A servo's output wheel and shaft, which turns the steering horn. Heights are from the wheel's underside.

- Driving pinion: 11 teeth, module 0.5, 20°, shift +0.3, 11.0 mm away, from 1.1 to 4.7 mm. Reduction 3:1.
- Lower bearing: 12 × 6 × 3 mm, on a fixed post, from -0.4 to 2.6 mm; its outer ring turns with this part.
- Upper bearing: 6 mm bore, from 7.1 to 9.6 mm, with 0.2 mm of end play below it.
- A 14.6 mm wheel on the pinion's axis passes from 4.7 to 6.7 mm.
- Horn: 25-tooth spline, 5.9 mm across, M3 screw; shaft's end at 15 mm.
- Sensor: a split, springy blade, 1.6 × 3.5 mm, comes up the axis to 4.8 mm and must follow without play.
- 2.55 N·m at stall, with 100 N sideways at 14 mm.
- 100,000 a year.

One piece of 420 stainless steel does everything, since a joint between wheel and shaft would have to carry the full 2.55 N·m. At the spline's root, 5.3 mm across round the M3 thread, the torsion is about 97 MPa. The teeth need more: at stall one of them may take 309 N at its tip, over the 3.2 mm of face that meets the pinion, and its root then bends at about 750 MPa. Annealed 420 yields near 350 MPa, so the part is hardened to about 50 HRC, where it yields above 1200 MPa.

The spline and the blind slot are hard to machine, so the blank is metal injection moulded. The bearing seats are then turned and the 33 teeth hobbed true to them, while the steel is annealed. Hardening follows, and the seats, turned with a little stock left on, are ground to size last, true to the teeth.

The wheel is 4.3 mm wide and 17.2 mm over its tips. The lower bearing presses into its underside, which saves height and leaves 1.5 mm of steel below the teeth. Above, a 6.6 mm collar clears the passing wheel by 0.4 mm and ends at 6.9 mm, which gives the end play. The 5.99 mm journal slides into the upper bearing.

The sensor's slot is 1.56 mm wide, so it closes each leaf of the blade by 0.02 mm and takes up the play. A lead-in guides the blade. The thread is 6 mm deep, and its drilled hole stops 1.7 mm short of the slot.

The part in build123d (millimetres):

```python
"""Output gear."""

import math
from build123d import *

LEAD_IN = 0.3  # chamfer of seats and spigots
STAGES = [
    (0.25, 10, 60, 0.4, -0.4, 0, 0.05),
    (0.3, 11, 50, 0.35, -0.2, 0.01, 0.03),
    (0.4, 11, 35, 0.3, -0.3, 0.01, 0.03),
    (0.5, 11, 33, 0.3, -0.3, 0.01, 0.01),
]
PRESSURE_ANGLE, ROOT_ROUND = 20, 0.2  # the round's height is in modules
WHEELS = [dict(module=m, teeth=z, shift=x, backlash=j) for m, _, z, _, x, _, j in STAGES]
GEAR_BREAK = 0.1
OUTPUT_WHEEL_H = 4.3
COLLAR_D, COLLAR_TOP, JOURNAL_TOP, SHAFT_TOP = 6.6, 6.9, 9.6, 15
SPLINE_D, SPLINE_ROOT_D, SPLINE_TEETH, SPLINE_L, SPLINE_CHAMFER = 5.9, 5.3, 25, 4.5, 0.5  # 25T standard servo horn
HORN_THREAD, HORN_PITCH, HORN_THREAD_L, HORN_DRILL_L, HORN_MOUTH_D = 3, 0.5, 6, 7.5, 3.6  # M3 horn screw
SPARE_HOLE_D, SPARE_HOLE_R = 1.2, 4
KEY_SLOT_L, KEY_SLOT_W, KEY_SLOT_DEEP = 5, 1.56, 2.4  # closes each leaf of the sensor's split blade by 0.02, with 2 N
BEARING_BORE = 6
LOWER_BEARING_D = 12
WHEEL_SEAT_D = LOWER_BEARING_D - 0.01
JOURNAL_D = BEARING_BORE - 0.01
WHEEL_SEAT_H = 2.6
WHEEL_RELIEF_D = 10.6
RELIEF_H = 0.3
BASE = (Align.CENTER, Align.CENTER, Align.MIN)


def tan(degrees):
    return math.tan(math.radians(degrees))


def level(z):
    return Plane.XY.offset(z)


def tip_d(gear):
    return gear["module"] * (gear["teeth"] + 2 + 2 * gear["shift"])


def polar(radius, angle):
    return radius * math.cos(angle), radius * math.sin(angle)


def outline(plane, points):
    with BuildSketch(plane) as sketch:
        with BuildLine():
            Polyline(*points, close=True)
        make_face()
    return sketch.sketch


def involute_teeth(z, gear, half_pitch=False):
    """A spur gear's outline, with a tooth on +x, or a gap."""
    module, teeth, angle = gear["module"], gear["teeth"], math.radians(PRESSURE_ANGLE)
    pitch_r, tip_r = module * teeth / 2, tip_d(gear) / 2
    base_r, root_r = pitch_r * math.cos(angle), tip_r - 2.25 * module
    thickness = module * (math.pi / 2 + 2 * gear["shift"] * math.tan(angle)) - gear["backlash"]

    def half(radius):
        local = math.acos(min(base_r / radius, 1))
        return thickness / (2 * pitch_r) + math.tan(angle) - angle - math.tan(local) + local

    foot_r = root_r + ROOT_ROUND * module
    radii = [foot_r + (tip_r - foot_r) * k / 5 for k in range(6)]
    step = 2 * math.pi / teeth
    with BuildSketch(level(z)) as sketch:
        with BuildLine():
            for a in ((k + half_pitch / 2) * step for k in range(teeth)):
                Spline(*[polar(r, a - half(r)) for r in radii])
                ThreePointArc(polar(tip_r, a - half(tip_r)), polar(tip_r, a), polar(tip_r, a + half(tip_r)))
                Spline(*[polar(r, a + half(r)) for r in reversed(radii)])
                ThreePointArc(polar(foot_r, a + half(foot_r)), polar(root_r, a + step / 2), polar(foot_r, a + step - half(foot_r)))
        make_face()
    return sketch.sketch


def spline_section(z, grown=0):
    """V serrations with a land on tip and root."""
    flanks = ((SPLINE_D, -0.1), (SPLINE_D, 0.1), (SPLINE_ROOT_D, 0.42), (SPLINE_ROOT_D, 0.58))
    return outline(level(z), [polar(d / 2 + grown, (k + share) * 2 * math.pi / SPLINE_TEETH) for k in range(SPLINE_TEETH) for d, share in flanks])


def key_slot():
    """For the potentiometer's blade, with a lead-in."""
    mouth = WHEEL_SEAT_H + RELIEF_H
    with BuildPart() as slot:
        with BuildSketch(level(mouth)):
            SlotOverall(KEY_SLOT_L + 2 * LEAD_IN, KEY_SLOT_W + 2 * LEAD_IN)
        extrude(amount=LEAD_IN, taper=45)
        with BuildSketch(level(mouth + LEAD_IN)):
            SlotOverall(KEY_SLOT_L, KEY_SLOT_W)
        extrude(amount=KEY_SLOT_DEEP - LEAD_IN)
    return slot.part


thread_end, floor, slot = SHAFT_TOP - HORN_THREAD_L, WHEEL_SEAT_H + RELIEF_H, key_slot()
drill_r = (HORN_THREAD - HORN_PITCH) / 2
serrated = spline_section(0)
with BuildSketch(level(SHAFT_TOP - SPLINE_L)) as gaps:
    Circle(COLLAR_D / 2)
    add(serrated, mode=Mode.SUBTRACT)
with BuildPart() as gear:
    extrude(involute_teeth(0, WHEELS[3]), OUTPUT_WHEEL_H)
    revolve(outline(Plane.XZ, [
        (0, OUTPUT_WHEEL_H), (COLLAR_D / 2, OUTPUT_WHEEL_H), (COLLAR_D / 2, COLLAR_TOP - GEAR_BREAK), (COLLAR_D / 2 - GEAR_BREAK, COLLAR_TOP),
        (JOURNAL_D / 2, COLLAR_TOP), (JOURNAL_D / 2, JOURNAL_TOP), (SPLINE_D / 2, JOURNAL_TOP + LEAD_IN),
        (SPLINE_D / 2, SHAFT_TOP - SPLINE_CHAMFER), (SPLINE_D / 2 - SPLINE_CHAMFER, SHAFT_TOP), (HORN_MOUTH_D / 2, SHAFT_TOP), (HORN_THREAD / 2, SHAFT_TOP - (HORN_MOUTH_D - HORN_THREAD) / 2),
        (HORN_THREAD / 2, thread_end), (drill_r, thread_end), (drill_r, SHAFT_TOP - HORN_DRILL_L), (0, SHAFT_TOP - HORN_DRILL_L - drill_r * tan(20))]), Axis.Z)
    extrude(gaps.sketch, SPLINE_L, mode=Mode.SUBTRACT)
    revolve(outline(Plane.XZ, [  # seat of the lower bearing
        (0, 0), (LOWER_BEARING_D / 2 + LEAD_IN, 0), (WHEEL_SEAT_D / 2, LEAD_IN), (WHEEL_SEAT_D / 2, WHEEL_SEAT_H), (WHEEL_RELIEF_D / 2, WHEEL_SEAT_H), (WHEEL_RELIEF_D / 2, floor), (0, floor)]), Axis.Z, mode=Mode.SUBTRACT)
    add(slot, mode=Mode.SUBTRACT)
    with Locations((0, -SPARE_HOLE_R, 0)):
        Cylinder(SPARE_HOLE_D / 2, OUTPUT_WHEEL_H, align=BASE, mode=Mode.SUBTRACT)

result = gear.part
```
